This housing joins an electric cylinder to the servo beside it, encloses their belt and passes up to 1,970 N of leg thrust to an 8 mm cover underneath; 300 a year, in workshop dust. On its upper face, from the cylinder's axis: a 50 mm square cap with a 40 mm spigot, 2 mm high, takes four M5 × 30 screws from below on a 38 mm square, 26 mm of each beyond the housing; the motor at x 70, adjustable by 0.75 mm each way, has a 50 mm pilot 3 mm high, four M5 screws on a 70 mm circle and its 39 mm pulley already fitted; an M6 cam goes at (35, 1) and an M4 socket screw at (32.5, 16). The pulleys reach 32.5 mm below that face, and the cover takes six M4 screws at x −25, 28 and 96, y ±26, with 4 mm dowels at (45, 26) and (55, −26).

At 300 a year a casting tool doesn't pay, so the housing is milled from 6061-T6, pocket side first and then the deck, and anodised.

It is 35 mm high, which holds the pulleys with 2.5 mm to spare above the cover. The 42 mm wide pocket leaves 1.5 mm beside the pulley flanges and still 0.75 mm at its end when the motor is fully shifted. It is 26 mm deep, under a 9 mm deck.

The deck has a 40 mm hole at each axis. One centres the cylinder; the other lets the 39 mm pulley through with its motor. Around the second, a recess 50.1 mm wide and 3.5 mm deep is lengthened by 0.75 mm each way, so the motor's pilot slides in it to tension the belt.

Counterbores 31 mm deep leave 4 mm under the M5 heads, so 26 mm of each screw goes on into cap and barrel. The uneven dowels let the cover fit one way only.

The part in FreeCAD (millimetres):

```python
"""Belt housing. The origin is on the cylinder's axis, in the face that the cover meets; the upper face is at z = 35."""

import math
import FreeCAD as App
import Part
from FreeCAD import Vector

LEAD_IN = 0.5  # chamfer on the two openings in the upper face
PRESS = 0.02  # comes off a hole that grips a bought dowel (m6)
DRILL_POINT = 118
PITCH = {3: 0.5, 4: 0.7, 5: 0.8, 6: 1.0, 8: 1.25}  # ISO coarse
CLEARANCE = {3: 3.4, 4: 4.5, 5: 5.5}
COUNTERBORE = {3: 6.0, 4: 7.5, 5: 9.0}
DOWEL_D = 4
DOWEL_HOLE = 4.5
DOWEL_DRILL, DOWEL_DRILLED = 3.9, 5
HOUSING_W, HOUSING_BACK, HOUSING_FRONT, HOUSING_H, HOUSING_CORNER = 62, 30, 102, 35, 1
BELT_CENTRES = 70
BELT_SET = 0.75  # the motor slides so far each way
CAM_THREAD = 6
CAM_HEAD_D = 10
CAM_THROW = 1
MOTOR_SLOT_W = 50.1  # the motor's 50 h7 pilot slides in it
POCKET_W, POCKET_DEPTH, TIE_SEAT = 42, 26, 31
COVER_SCREW_SPAN, COVER_TAP, COVER_DRILLED = 52, 10, 13
COVER_SCREWS_AT, COVER_DOWELS_AT = (-25, 28, 96), (45, 55)  # screws clear of the joint yoke bolted under the cover; uneven dowels, so the cover fits one way only
MOTOR_TAP, MOTOR_DRILLED, MOTOR_RECESS = 10.5, 14, 3.5
MOTOR_W = 60
MOTOR_BOLT_CIRCLE = 70
SWITCH_SOCKET_Y = 16
BARREL_W = 50
TIE_SQUARE = 38
REAR_PILOT_D = 40


def circle_of(radius, count, first=0):
    turns = [math.radians(first + 360 * k / count) for k in range(count)]
    return [(radius * math.cos(t), radius * math.sin(t)) for t in turns]


TIES = circle_of(TIE_SQUARE / math.sqrt(2), 4, 45)
MOTOR_EARS = circle_of(MOTOR_BOLT_CIRCLE / 2, 4, 45)
MOTOR_BOLTS = [(BELT_CENTRES + x, y) for x, y in MOTOR_EARS]
COVER_SCREWS = [(x, side * COVER_SCREW_SPAN / 2) for x in COVER_SCREWS_AT for side in (1, -1)]
COVER_DOWELS = [(x, side * COVER_SCREW_SPAN / 2) for x, side in zip(COVER_DOWELS_AT, (1, -1))]
CAM_SCREW = (BELT_CENTRES - MOTOR_W / 2 - CAM_HEAD_D / 2, CAM_THROW)  # at half its throw, against the motor's shield
SOCKET_AT = ((BARREL_W / 2 + BELT_CENTRES - MOTOR_W / 2) / 2, SWITCH_SOCKET_Y)  # on the deck, between barrel and motor


def blind_hole(d, depth, core, drilled):
    """A tapped or reamed hole that goes down from z = 0, with the drill's deeper hole and point."""
    point = core / 2 / math.tan(math.radians(DRILL_POINT / 2))
    step = [(d, -depth), (core, -depth)] if d > core else []
    corners = [(0, 0), (d, 0), *step, (core, -drilled), (0, -drilled - point), (0, 0)]
    section = Part.Face(Part.makePolygon([Vector(diameter / 2, 0, z) for diameter, z in corners]))
    return section.revolve(Vector(0, 0, 0), Vector(0, 0, 1), 360)


def tapped_hole(d, depth, drilled):
    return blind_hole(d, depth, d - PITCH[d], drilled)


def dowel_hole(d=DOWEL_D - PRESS):
    return blind_hole(d, DOWEL_HOLE, DOWEL_DRILL, DOWEL_DRILLED)


def flipped(hole):
    """The same hole, going up from z = 0."""
    return hole.rotated(Vector(0, 0, 0), Vector(1, 0, 0), 180)


def slot(x, z, centres, width, height):
    """A round-ended slot along x, with its middle at x and its underside at z."""
    a, b, r = x - centres / 2, x + centres / 2, width / 2
    outline = [
        Part.LineSegment(Vector(a, -r, z), Vector(b, -r, z)),
        Part.Arc(Vector(b, -r, z), Vector(b + r, 0, z), Vector(b, r, z)),
        Part.LineSegment(Vector(b, r, z), Vector(a, r, z)),
        Part.Arc(Vector(a, r, z), Vector(a - r, 0, z), Vector(a, -r, z)),
    ]
    return Part.Face(Part.Wire([e.toShape() for e in outline])).extrude(Vector(0, 0, height))


def housing_block():
    block = Part.makeBox(HOUSING_BACK + HOUSING_FRONT, HOUSING_W, HOUSING_H, Vector(-HOUSING_BACK, -HOUSING_W / 2, 0))
    uprights = [e for e in block.Edges if e.BoundBox.ZLength > HOUSING_H / 2]
    return block.makeFillet(HOUSING_CORNER, uprights)


def belt_pocket():
    return slot(BELT_CENTRES / 2, 0, BELT_CENTRES, POCKET_W, POCKET_DEPTH)


housing = housing_block().cut(belt_pocket())
for x in (0, BELT_CENTRES):
    housing = housing.cut(Part.makeCylinder(REAR_PILOT_D / 2, HOUSING_H, Vector(x, 0, 0)))
housing = housing.cut(slot(BELT_CENTRES, HOUSING_H - MOTOR_RECESS, 2 * BELT_SET, MOTOR_SLOT_W, MOTOR_RECESS))
housing = housing.removeSplitter()

top = max(housing.Faces, key=lambda f: f.CenterOfMass.z)
openings = [w for w in top.Wires if not w.isSame(top.OuterWire)]
housing = housing.makeChamfer(LEAD_IN, [e for w in openings for e in w.Edges])

holes = []
for x, y in TIES:
    holes.append(Part.makeCylinder(CLEARANCE[5] / 2, HOUSING_H, Vector(x, y, 0)))
    holes.append(Part.makeCylinder(COUNTERBORE[5] / 2, TIE_SEAT, Vector(x, y, 0)))
for thread, place in ((4, SOCKET_AT), (CAM_THREAD, CAM_SCREW)):
    holes.append(Part.makeCylinder(thread / 2, HOUSING_H - POCKET_DEPTH, Vector(*place, POCKET_DEPTH)))
for x, y in MOTOR_BOLTS:
    holes.append(tapped_hole(5, MOTOR_TAP, MOTOR_DRILLED).translated(Vector(x, y, HOUSING_H)))
for x, y in COVER_SCREWS:
    holes.append(flipped(tapped_hole(4, COVER_TAP, COVER_DRILLED)).translated(Vector(x, y, 0)))
for x, y in COVER_DOWELS:
    holes.append(flipped(dowel_hole()).translated(Vector(x, y, 0)))
for hole in holes:
    housing = housing.cut(hole)

result = housing.removeSplitter()
Part.show(result)
```
